Centre section of a hobby servo's case: it holds the motor, sensor and gear shafts. x from the middle toward the lead, z from the servo's base; mm.

- Covers meet it at z 4.5 (40.1 x 19.8) and z 26 (40.5 x 20.2). Four 2 mm screws pass through on 36 x 15.7.
- Two thread-forming 2 mm screws enter from above at x 3.1, y ±8.1, down to z 20.
- Motor at x -10.2: Ø17 can, face at z 23.6, Ø5 nose, pinion to z 27.45. A Ø15.66 wheel at x -1.05, z 26.3 to 27.3, meshes with it.
- Above the pinion: a 2 mm pin from z 28.4, inside a rotating hollow, Ø8 up to z 31.2.
- Ø3.2 bush at x -1.05, from z 24.4.
- Bearing, bore 6, at x 10.15, z 28.7 to 32.2: 235 N sideways. The sensor's 3 mm shaft passes through; its body screws on at y ±6.7, z 19.5, and has a Ø5 nose from z 23.5 to 25.
- Circuit board, 15.6 wide, z 3.6 to 4.6, soldered to the motor.
- 100,000 a year.

Every shaft line meets in this piece, so one moulding should set them all. I use glass-filled nylon, PA6-GF30, for stiffness, in a two-plate mould parted at the deck. Walls are 1.0 mm at the lower seam and thicken upward with the draft. The deck is 1.3 mm.

A 7.2 mm turret covers the motor's pinion. It is cut away toward the wheel, and a 4.2 mm boss on top holds the pin.

The bearing slides on a hollow 5.98 mm spigot with a 3.2 mm bore at its tip for the sensor's shaft. Its foot sees 235 x 1.75 / 19 = 22 MPa. The pedestal below is flatted to clear the wheel, so five 1.5 mm braces carry the load out to the locating lips.

A curved wall gives the motor a glue face. Two fingers take the board by its edges and so set the motor's angle while the glue cures. The long screw holes are cored from both ends.

CAD program (FreeCAD, mm):

```python
"""Middle case."""

import math
import FreeCAD as App
import Part
from FreeCAD import Vector

LENGTH = 40.5
WIDTH = 20.2
CORNER_R = 0.8
DRAFT = 0.5
WALL, SIDE_WALL, ROOT_R = 1.2, 1.0, 0.4
DECK_Z = 26.0  # seam of top cover and middle case
BASE_Z = 4.5  # seam of middle case and bottom cover
REGISTER_PLAY, LEAD_IN = 0.04, 0.3
RIB_T = 0.9
PILOT_D = 1.6
CLEAR_D = 2.2
TOP_SCREW_X, TOP_SCREW_Y, TOP_SCREW_Z = 3.1, 8.1, 38.0
TOP_SCREW_L = 18
SENSOR_SCREW_L = 5
CASE_SCREW_PITCH, POST_D = (36.0, 15.7), 4.0
TIP_ROOM = 0.8
WHEEL_1 = (0.3, 51, -0.4)
PINION_2, WHEEL_3 = (0.3, 13, 0.5), (0.3, 48, -0.5)
PINION_3, OUTPUT_WHEEL = (0.4, 13, 0.55), (0.4, 43, -0.55)
OUTPUT_X = (LENGTH - WIDTH) / 2
CENTRE_X = OUTPUT_X - PINION_3[0] * (PINION_3[1] + OUTPUT_WHEEL[1]) / 2
FAR_X = CENTRE_X - PINION_2[0] * (PINION_2[1] + WHEEL_3[1]) / 2  # far pin and motor
BREAK = 0.15
PIN_D = 2.0
BUSH_D = 3.2
BUSH_PRESS = 0.08
BUSH_BOSS_D = 5.0
DECK_BUSH_Z, FAR_PIN_Z = 24.4, 28.4
OUTPUT_Z = 29.7
SKIRT_L = 1.0
LOWER_BEARING = (6.0, 13.0, 3.5)
SPIGOT_PLAY = 0.02
END_PLAY = 0.2
DECK_T, SEAT_Z, SEAT_D = 1.3, 23.6, 7.4
LIP_T, LIP_H, END_LIP_L, SIDE_LIP_L, SIDE_LIP_X = 0.9, 1.2, 10.0, 7.0, 11.4
TURRET_D, TURRET_Z, TURRET_ROOM_Z, TURRET_BOSS_D, TURRET_BOSS_Z = 7.2, 28.9, 27.75, 4.2, 31.0
PEDESTAL_D, POCKET_Z, POCKET_PLAY, GEAR_CLEAR, SHUT_OFF = 8.0, 13.6, 0.04, 0.3, 3
BRACE_T, BRACE_PITCH, BRACE_Z, KEEPER_Y, KEEPER_T, GLUE_GAP, SHAFT_PLAY = 1.5, 3.6, 28.4, 7.1, 0.8, 0.1, 0.1
MOTOR_D = 17.0
MOTOR_BUSH_D = 5.0
POT_Z = 18.9
POT_BUSH_D = 5.0
POT_BUSH_H = 1.5
POT_EAR_Y = 6.7
POT_EAR_T = 0.6
POT_SHAFT_D = 3.0
BOARD_SIZE = (36.0, 15.6)
BOARD_T = 1.0
BOARD_Z = 3.6
BOARD_PLAY = 0.2


def lean(height, angle=DRAFT):
    """How far a drafted wall moves over a height."""
    return height * math.tan(math.radians(angle))


def tip_d(gear):
    module, teeth, shift = gear
    return module * (teeth + 2 + 2 * shift)


BASE_LENGTH, BASE_WIDTH = (size - 2 * lean(DECK_Z - BASE_Z) for size in (LENGTH, WIDTH))
END_WALL_X = BASE_LENGTH / 2 - SIDE_WALL  # inner face at the lower seam
SIDE_WALL_Y = BASE_WIDTH / 2 - SIDE_WALL
UNDER_DECK_Z = DECK_Z - DECK_T
LOWER_BEARING_Z = OUTPUT_Z - SKIRT_L
SPIGOT_D, SPIGOT_Z = LOWER_BEARING[0] - SPIGOT_PLAY, LOWER_BEARING_Z + LOWER_BEARING[2] - END_PLAY
WAIST_Z = (DECK_Z + BASE_Z) / 2
CASE_SCREWS = [(sx * CASE_SCREW_PITCH[0] / 2, sy * CASE_SCREW_PITCH[1] / 2) for sx in (1, -1) for sy in (1, -1)]
TOP_SCREWS = [(TOP_SCREW_X, side * TOP_SCREW_Y) for side in (-1, 1)]
SENSOR_SCREWS = [(OUTPUT_X, side * POT_EAR_Y) for side in (-1, 1)]


def outline(corners, z):
    """Closed wire through square corners, each given as x, y and radius."""
    points = [Vector(x, y, z) for x, y, r in corners]
    count = len(corners)
    starts, mids, ends = [], [], []
    for i in range(count):
        p, r = points[i], corners[i][2]
        u = (points[i - 1] - p).normalize()
        v = (points[(i + 1) % count] - p).normalize()
        starts.append(p + u * r)
        mids.append(p + (u + v) * (r * (1 - math.sqrt(0.5))))
        ends.append(p + v * r)
    edges = []
    for i in range(count):
        if corners[i][2] > 0:
            edges.append(Part.Arc(starts[i], mids[i], ends[i]).toShape())
        edges.append(Part.LineSegment(ends[i], starts[(i + 1) % count]).toShape())
    return Part.Wire(edges)


def drafted_block(x, y, length, width, z, height, grow, r=0):
    """Block on a centred rectangle whose walls move outward by grow over its height."""
    wires = []
    for out, level in ((0, z), (grow, z + height)):
        a, b = length / 2 + out, width / 2 + out
        corner_r = r + out if r else 0
        wires.append(outline([(x + sx * a, y + sy * b, corner_r) for sx, sy in ((1, 1), (-1, 1), (-1, -1), (1, -1))], level))
    return Part.makeLoft(wires, True, True)


def wall_boss(x, y, z):
    """Screw boss under the deck, round toward the inside and grown into the side wall."""
    side = math.copysign(1, y)
    wires = []
    for out, level in ((0, z), (lean(UNDER_DECK_Z - z), UNDER_DECK_Z)):
        r = PILOT_D / 2 + SIDE_WALL + out
        a, b = Vector(x - r, y, level), Vector(x + r, y, level)
        c, d = Vector(x + r, y + side * POST_D, level), Vector(x - r, y + side * POST_D, level)
        wires.append(Part.Wire([
            Part.Arc(a, Vector(x, y - side * r, level), b).toShape(),
            Part.LineSegment(b, c).toShape(),
            Part.LineSegment(c, d).toShape(),
            Part.LineSegment(d, a).toShape(),
        ]))
    return Part.makeLoft(wires, True, True)


def flatted_boss(x, d, flat, height):
    """Drafted round boss on the deck, with a drafted flat beside its axis."""
    side = math.copysign(1, flat)
    boss = Part.makeCone(d / 2, d / 2 - lean(height), height, Vector(x, 0, DECK_Z))
    profile = [(flat, 0), (flat - side * lean(height), height), (side * d, height), (side * d, 0), (flat, 0)]
    waste = Part.Face(Part.makePolygon([Vector(x + px, -d, DECK_Z + pz) for px, pz in profile]))
    return boss.cut(waste.extrude(Vector(0, 2 * d, 0)))


def countersunk_hole(x, y, z, r, sink_r, depth, angle):
    """Tool for a blind hole going down from z."""
    sink_h = sink_r / math.tan(math.radians(angle / 2))
    hole = Part.makeCylinder(r, depth, Vector(x, y, z - depth))
    return hole.fuse(Part.makeCone(0, sink_r, sink_h, Vector(x, y, z - sink_h)))


def hollow(length, width, post_r, mouth_z, floor_z):
    """Inside of a case part, drafted from its mouth, with a screw post grown into each corner."""
    wires = []
    for inward, z in ((0, mouth_z), (lean(abs(floor_z - mouth_z)), floor_z)):
        a, b = length / 2 - inward, width / 2 - inward
        r, corner_r = post_r + inward, 2 * ROOT_R - inward
        px, py = CASE_SCREW_PITCH[0] / 2 - r, CASE_SCREW_PITCH[1] / 2 - r
        quarter = [(a, py, corner_r), (px, py, r), (px, b, corner_r)]
        corners = quarter + [(-x, y, c) for x, y, c in reversed(quarter)]
        corners += [(-x, -y, c) for x, y, c in quarter] + [(x, -y, c) for x, y, c in reversed(quarter)]
        wires.append(outline(corners, z))
    room = Part.makeLoft(wires, True, True)
    return room.makeFillet(ROOT_R, [e for e in room.Edges if abs(e.CenterOfMass.z - floor_z) < 0.01])


def motor_room():
    """The hollow of the middle case, less its motor pocket, seats and bosses."""
    pocket_r = MOTOR_D / 2 + GLUE_GAP
    boss_z = TOP_SCREW_Z - TOP_SCREW_L - TIP_ROOM - SIDE_WALL
    room = hollow(2 * END_WALL_X, 2 * SIDE_WALL_Y, POST_D / 2, BASE_Z, UNDER_DECK_Z)
    # curved wall that the motor is glued to
    height = UNDER_DECK_Z - POCKET_Z
    drop = lean(height)
    profile = [(pocket_r, UNDER_DECK_Z), (pocket_r + drop, POCKET_Z), (pocket_r + WALL - drop, POCKET_Z), (pocket_r + WALL, UNDER_DECK_Z), (pocket_r, UNDER_DECK_Z)]
    face = Part.Face(Part.makePolygon([Vector(FAR_X, -r, z) for r, z in profile]))
    room = room.cut(face.revolve(Vector(FAR_X, 0, 0), Vector(0, 0, 1), 180))
    tie_r = pocket_r + WALL + 0.2
    for angle in (-60, 60):
        x = FAR_X + tie_r * math.cos(math.radians(angle))
        y = tie_r * math.sin(math.radians(angle))
        room = room.cut(drafted_block(x, y, WALL + 0.2, 2, POCKET_Z, height, drop))
    # seats of motor and potentiometer, and the boss under the centre bush
    seat_h = UNDER_DECK_Z - SEAT_Z
    seats = Part.makeCylinder(BUSH_BOSS_D / 2, seat_h, Vector(CENTRE_X, 0, SEAT_Z))
    parts = [Part.makeBox(LENGTH, RIB_T, seat_h, Vector(OUTPUT_X - LENGTH, -RIB_T / 2, SEAT_Z))]
    for x in (FAR_X, OUTPUT_X):
        parts.append(Part.makeCylinder(SEAT_D / 2, seat_h, Vector(x, 0, SEAT_Z)))
        parts.append(Part.makeBox(RIB_T, WIDTH, seat_h, Vector(x - RIB_T / 2, -WIDTH / 2, SEAT_Z)))
    room = room.cut(seats.multiFuse(parts).removeSplitter())
    # bosses for the top screws and the potentiometer, grown into the side walls
    for places, z in ((TOP_SCREWS, boss_z), (SENSOR_SCREWS, POT_Z + POT_EAR_T)):
        for x, y in places:
            room = room.cut(wall_boss(x, y, z))
    # keeper ribs run down from the top screws' bosses and hold the board
    rib_z = BOARD_Z + BOARD_T
    for side in (-1, 1):
        room = room.cut(drafted_block(TOP_SCREW_X, side * WIDTH / 2, RIB_T, WIDTH - 2 * KEEPER_Y, rib_z, UNDER_DECK_Z - rib_z, lean(UNDER_DECK_Z - rib_z)))
    return room.removeSplitter()


def turret_room():
    """Room of the motor pinion above the deck."""
    r, height = (MOTOR_BUSH_D + POCKET_PLAY) / 2, TURRET_ROOM_Z - DECK_Z
    return Part.makeCone(r, r - lean(height, SHUT_OFF), height, Vector(FAR_X, 0, DECK_Z))


bush_d = BUSH_D - BUSH_PRESS
draft_out = lean(DECK_Z - BASE_Z)
case = drafted_block(0, 0, BASE_LENGTH, BASE_WIDTH, BASE_Z, DECK_Z - BASE_Z, draft_out, CORNER_R - draft_out)
case = case.cut(motor_room())

# two fingers under the keeper ribs take the board by its edges, and so clock the motor that stands on it
finger_z = BOARD_Z - LEAD_IN
for side in (-1, 1):
    y = side * (BOARD_SIZE[1] + BOARD_PLAY + KEEPER_T) / 2
    finger = Part.makeBox(RIB_T, KEEPER_T, BOARD_T + LEAD_IN, Vector(TOP_SCREW_X - RIB_T / 2, y - KEEPER_T / 2, finger_z))
    finger = finger.makeChamfer(LEAD_IN, [e for e in finger.Edges if e.CenterOfMass.z < finger_z + 0.01 and e.BoundBox.YLength < 0.01])
    case = case.fuse(finger)

# lips that locate the top cover
inset = SIDE_WALL + REGISTER_PLAY + LIP_T / 2
lips = [(sx * (LENGTH / 2 - inset), 0, LIP_T, END_LIP_L) for sx in (-1, 1)]
lips += [(sx * SIDE_LIP_X, sy * (WIDTH / 2 - inset), SIDE_LIP_L, LIP_T) for sx in (-1, 1) for sy in (-1, 1)]
for x, y, length, width in lips:
    lip = drafted_block(x, y, length, width, DECK_Z, LIP_H, -lean(LIP_H))
    lip = lip.makeChamfer(LEAD_IN, [e for e in lip.Edges if e.CenterOfMass.z > DECK_Z + LIP_H - 0.01])
    case = case.fuse(lip)

# turret over the motor pinion: open toward gear 1, it carries the far pin
turret_flat = CENTRE_X - tip_d(WHEEL_1) / 2 - GEAR_CLEAR - FAR_X
case = case.fuse(flatted_boss(FAR_X, TURRET_D, turret_flat, TURRET_Z - DECK_Z))
boss_h = TURRET_BOSS_Z - TURRET_ROOM_Z
case = case.fuse(Part.makeCone(TURRET_BOSS_D / 2, TURRET_BOSS_D / 2 - lean(boss_h), boss_h, Vector(FAR_X, 0, TURRET_ROOM_Z)))
case = case.removeSplitter()
case = case.cut(turret_room())
case = case.cut(Part.makeCylinder((MOTOR_BUSH_D + POCKET_PLAY) / 2, DECK_Z - SEAT_Z, Vector(FAR_X, 0, SEAT_Z)))
case = case.cut(countersunk_hole(FAR_X, 0, TURRET_BOSS_Z, PIN_D / 2, PIN_D / 2 + BREAK, TURRET_BOSS_Z - FAR_PIN_Z, 90))

# seat of the centre bush
case = case.cut(countersunk_hole(CENTRE_X, 0, DECK_Z, bush_d / 2, bush_d / 2 + BREAK, DECK_Z - DECK_BUSH_Z, 90))

# hollow spigot of the lower bearing; its pedestal is flatted to clear gear 1
case = case.fuse(flatted_boss(OUTPUT_X, PEDESTAL_D, -SPIGOT_D / 2 - 0.05, LOWER_BEARING_Z - DECK_Z))

# braces lead the last mesh's force from the pedestal out to the lips: a pair to each side wall, one to the end wall
tip = WIDTH / 2 - inset
brace_h = BRACE_Z - DECK_Z
profile = [(0, 0), (tip, 0), (tip, LIP_H), (PEDESTAL_D / 2 + WALL, brace_h), (0, brace_h), (0, 0)]
for angle, aside in ((0, 0), *[(angle, side * BRACE_PITCH / 2) for angle in (-90, 90) for side in (-1, 1)]):
    face = Part.Face(Part.makePolygon([Vector(x, aside - BRACE_T / 2, z) for x, z in profile]))
    brace = face.extrude(Vector(0, BRACE_T, 0))
    brace.Placement = App.Placement(Vector(OUTPUT_X, 0, DECK_Z), App.Rotation(Vector(0, 0, 1), angle))
    case = case.fuse(brace)

spigot = Part.makeCylinder(SPIGOT_D / 2, SPIGOT_Z - LOWER_BEARING_Z, Vector(OUTPUT_X, 0, LOWER_BEARING_Z))
spigot = spigot.makeChamfer(LEAD_IN, [e for e in spigot.Edges if e.CenterOfMass.z > SPIGOT_Z - 0.01])
case = case.fuse(spigot).removeSplitter()

bore_r = POT_SHAFT_D / 2 + SHAFT_PLAY
case = case.cut(Part.makeCone(bore_r + lean(SPIGOT_Z - SEAT_Z), bore_r, SPIGOT_Z - SEAT_Z, Vector(OUTPUT_X, 0, SEAT_Z)))
case = case.cut(Part.makeCylinder((POT_BUSH_D + POCKET_PLAY) / 2, POT_BUSH_H, Vector(OUTPUT_X, 0, SEAT_Z)))
for x in (OUTPUT_X, FAR_X):
    case = case.cut(Part.makeCone(POT_BUSH_D / 2 + LEAD_IN, POT_BUSH_D / 2, LEAD_IN, Vector(x, 0, SEAT_Z)))

# case screw holes, cored from both ends
mouth_r = CLEAR_D / 2 + lean(DECK_Z - WAIST_Z)
for x, y in CASE_SCREWS:
    case = case.cut(Part.makeCone(CLEAR_D / 2, mouth_r, DECK_Z - WAIST_Z, Vector(x, y, WAIST_Z)))
    case = case.cut(Part.makeCone(mouth_r, CLEAR_D / 2, WAIST_Z - BASE_Z, Vector(x, y, BASE_Z)))

# pilot holes
for x, y in TOP_SCREWS:
    case = case.cut(countersunk_hole(x, y, DECK_Z, PILOT_D / 2, CLEAR_D / 2, DECK_Z - TOP_SCREW_Z + TOP_SCREW_L + TIP_ROOM, 60))
for x, y in SENSOR_SCREWS:
    case = case.cut(Part.makeCylinder(PILOT_D / 2, SENSOR_SCREW_L - POT_EAR_T + TIP_ROOM, Vector(x, y, POT_Z + POT_EAR_T)))

result = case.removeSplitter()
Part.show(result)
```
